In a table clamp, a piston presses a 2 mm disc upward with 255 kN at a mean radius of 408 mm, and a fixed ring above has to take that force and 10.4 kN m of friction torque. The ring's seat is the datum: the top of a 1 mm reaction plate, which the ring clamps onto the base's flat annulus from radius 270 to 346 mm, open inside, with 24 M16 threads on radius 320 mm, the first at 7.5°. The plate has clearance holes for the screws and the return springs, and reaches on to radius 430 mm between piston and disc. The released disc turns with its top 2.25 mm above the seat, and is rubbed from radius 386 to 430 mm. Eighteen return springs, 16 mm wide and 575 N each, also push up against the ring on radius 366 mm. Turning parts begin 79 mm above the seat, and at radius 460 mm. Oil mist surrounds it. Make 20 a year; a crane sets them in place.

The force acts outside the seat and tries to tip the ring about the seat's inner edge. Ignoring the ring's own stiffness, each screw takes 265 kN x (408 - 270) / (320 - 270) / 24 = 30.5 kN, or 194 MPa on an M16's 157 mm². All 24 threads are used, with the heads sunk.

The section is 50 mm high and reaches from a 262 mm bore radius to 430 mm. The friction face lies 2.5 mm above the foot, so the released disc has 0.25 mm. It starts at radius 348 mm and so also stops the springs. A lip 9 mm deep centres the ring in the seat's bore with 0.4 mm of play on the diameter.

It is turned from a rolled, tempered 42CrMo4 ring and nitrided against wear. Lip, foot and friction face are ground in one holding, so that they run true. Three M12 threads take lifting eyes.

The model, in build123d:

```python
"""Backing ring."""

from math import cos, radians, sin
from build123d import *

PITCH = {4: 0.7, 5: 0.8, 6: 1, 8: 1.25, 10: 1.5, 12: 1.75, 16: 2, 24: 3, 30: 3.5, 36: 4}  # ISO 261
CORE = {4: 3.3, 5: 4.2, 6: 5, 8: 6.8, 10: 8.5, 12: 10.2, 16: 14, 24: 21, 30: 26.5, 36: 32}
CLEAR = {4: 4.5, 5: 5.5, 6: 6.6, 8: 9, 10: 11, 12: 13.5, 16: 17.5, 24: 26, 30: 33}  # ISO 273
SINK = {4: 8, 5: 10, 6: 11, 8: 15, 10: 18, 12: 20, 16: 26, 24: 40, 30: 50}  # DIN 974
PIPE = {"G1/4": (13.16, 1.337, 11.8, 14), "G3/8": (16.66, 1.337, 15.25, 14), "G1/2": (20.96, 1.814, 19, 17)}
SUNK = {d: d + 1 for d in SINK}  # depth of a counterbore
EDGE = (1, 1)
LEAD_IN = (1, 3)
RELIEF, RELIEF_W = 0.5, 3  # undercut at a ground shoulder
BEARING_H = 132
BEARING_Z = 104
DISC_Z = BEARING_Z + BEARING_H
DISC_T, REACTION_T, DISC_GAP = 2, 1, 0.25  # the gap is on both sides of the disc
HUB_Z = DISC_Z + DISC_T
STAND_R, STAND_Z = (270, 346), DISC_Z - DISC_GAP - REACTION_T  # the base's raised ring under reaction plate and backing ring
PAD_R = (386, 430)
BACKING_H, BACKING_LIP, BACKING_SCREWS = 50, (8, 9), (320, 24, 7.5)
BACKING_EYES = (BACKING_SCREWS[0], 3, 0)
LIP_PLAY = 0.4  # off the diameter of the backing ring's lip
BACKING_Z, BACKING_FACE_Z = STAND_Z + REACTION_T, HUB_Z + DISC_GAP


def polar(r, angle):
    return r * cos(radians(angle)), r * sin(radians(angle))


def circle(pattern, z=0):
    """The points of a hole circle."""
    r, count, first = pattern
    return [(*polar(r, first + k * 360 / count), z) for k in range(count)]


def section(points, plane=Plane.XZ):
    """A closed outline; a third number rounds that corner."""
    with BuildSketch(plane) as sketch:
        with BuildLine():
            Polyline(*[p[:2] for p in points], close=True)
        make_face()
        for u, v, r in [p for p in points if len(p) == 3]:
            fillet(sketch.vertices().sort_by_distance((u, v, 0))[0], r)
    return sketch.sketch


def stepped(z0, *steps, edge=0):
    """The half section of a shaft that starts at z0: (diameter, up to z) in turn, both ends chamfered by edge."""
    points = []
    for d, z1 in steps:
        points += [(d / 2, z0), (d / 2, z1)]
        z0 = z1
    (ra, za), (rb, zb) = points[0], points[-1]
    if edge:
        points = [(ra - edge, za), (ra, za + edge), *points[1:-1], (rb, zb - edge), (rb - edge, zb)]
    return section([(0, za), *points, (0, zb)])


def drill(places, *steps):
    """A stepped hole down from each place: (diameter, depth) from the mouth inward."""
    cutter = Solid.revolve(stepped(0, *((d, -depth) for d, depth in steps)).face(), 360, Axis.Z)
    with Locations(*places):
        add(cutter, mode=Mode.SUBTRACT)


def tap(places, d, depth):
    drill(places, (d, depth), (CORE[d], depth + 3 * PITCH[d]))


def counterbore(places, d, through, sink=None):
    drill(places, (SINK[d], sink or SUNK[d]), (CLEAR[d], through))


def lead_in(places, d):
    with Locations(*places):
        Cone(d / 2, d / 2 + LEAD_IN[0], LEAD_IN[1], align=(Align.CENTER, Align.CENTER, Align.MAX), mode=Mode.SUBTRACT)


def port(places, size, *passage):
    d, pitch, core, depth = PIPE[size]
    drill(places, (d, depth), (core, depth + round(3 * pitch)), *passage)


def cut_holes(table):
    """Cuts a piece's hole table: each row gives the places and sizes of like holes."""
    for kind, rows in table.items():
        for row in rows:
            {"tapped": tap, "counterbored": counterbore, "lead_ins": lead_in, "ports": port}.get(kind, drill)(*row)


def ground_land(r, length, way, edge):
    """A ground diameter under a shoulder at z 0, from below: lead-in, land, undercut. The metal lies that way from it."""
    root = r + way * RELIEF
    return [(r + way * edge[0], -length), (r, edge[1] - length), (r, -RELIEF_W), (root, RELIEF - RELIEF_W), (root, -RELIEF), (r, 0)]


def backing_faces():
    """The backing ring's inner and outer side in the half section, from below; its foot lies on z 0."""
    face, lip = BACKING_FACE_Z - BACKING_Z, STAND_R[0] - LIP_PLAY / 2
    bore = STAND_R[0] - BACKING_LIP[0]
    return ([(bore, -BACKING_LIP[1]), (bore, BACKING_H - 3), (bore + 3, BACKING_H)],
            [*ground_land(lip, BACKING_LIP[1], -1, EDGE), (STAND_R[1], 0), (STAND_R[1], face - 2), (STAND_R[1] + 2, face),
             (PAD_R[1], face), (PAD_R[1], BACKING_H - 3), (PAD_R[1] - 3, BACKING_H)])


def backing_holes():
    return {"counterbored": [(circle(BACKING_SCREWS, BACKING_H), 16, BACKING_H)], "tapped": [(circle(BACKING_EYES, BACKING_H), 12, 22)]}


inside, outside = backing_faces()
with BuildPart() as backing:
    revolve(section(outside + inside[::-1]), Axis.Z)
    cut_holes(backing_holes())

result = backing.part
```
